- Fixed pivot for the colour lever of a hand lantern, hanging from the inside of the lid's top.
- Heights above the table:
  - lid top with its stiffening plate, together 1 mm thick, from z = 187 to 188, holes 3.1 and 3.2 mm;
  - turning hub, 5.0 mm bore, z = 167 to 187;
  - steadying bridge, 1.5 mm thick, z = 165 to 166.5, hole 5.1 mm, lowered over the post's end at assembly.
- The post must stay in the lid for good, and nothing may need tightening later.
- Worst load: a shove on the lever tips the hub with 1.0 N·m.
- Some rain gets in; the pivot is greased.
- 2,000 a year.

Rain and a rubbing hub call for a pin that needs no plating, so it is stainless steel 304, turned from drawn bar. The shank is 4.9 mm, 0.1 mm under the hub's bore.

A 3 mm tail passes through plate and lid and is riveted over to a head 5 mm across. The shoulder below it clamps the thin sheet, and no thread can work loose.

The bridge matters. If the post hung from its tail alone, 1,014 N·mm on a 3 mm section would give about 380 MPa, and the lid's sheet would flex. Held at both ends, the shank carries the load: even the full moment on 4.9 mm gives only 1,014 × 32/(π × 4.9³) = 88 MPa.

The shank is 24.5 mm long, so 2.5 mm stands out below the bridge. With the chamfered end, that helps to find the hole when the bridge is lowered on.

CAD program (CadQuery, mm):

```python
"""Post as riveted, with its head formed; a tail above 0 gives it as it is before riveting.

z = 0 is the shoulder under the lid's plate, 187 mm above the table.
"""

import math

import cadquery as cq

T = 0.5
EDGE = 0.3
POST_HEAD_D = 5
POST_HEAD_H = 1.2
POST_D = 4.9
POST_TIP_D = 3
POST_L = 24.5


def round_head(d, h):
    r = ((d / 2) ** 2 + h**2) / (2 * h)
    a = math.asin(d / 2 / r) / 2
    return (
        cq.Workplane("XZ")
        .moveTo(0, h)
        .threePointArc((r * math.sin(a), h - r + r * math.cos(a)), (d / 2, 0))
        .lineTo(0, 0)
        .close()
        .revolve(360, (0, 0), (0, 1))
    )


tail = 0

post = (
    cq.Workplane("XY")
    .circle(POST_D / 2)
    .extrude(-POST_L)
    .faces("<Z")
    .edges()
    .chamfer(EDGE)
)
post = post.union(cq.Workplane("XY").circle(POST_TIP_D / 2).extrude(2 * T + tail))
if not tail:
    post = post.union(round_head(POST_HEAD_D, POST_HEAD_H).translate((0, 0, 2 * T)))

result = post
```
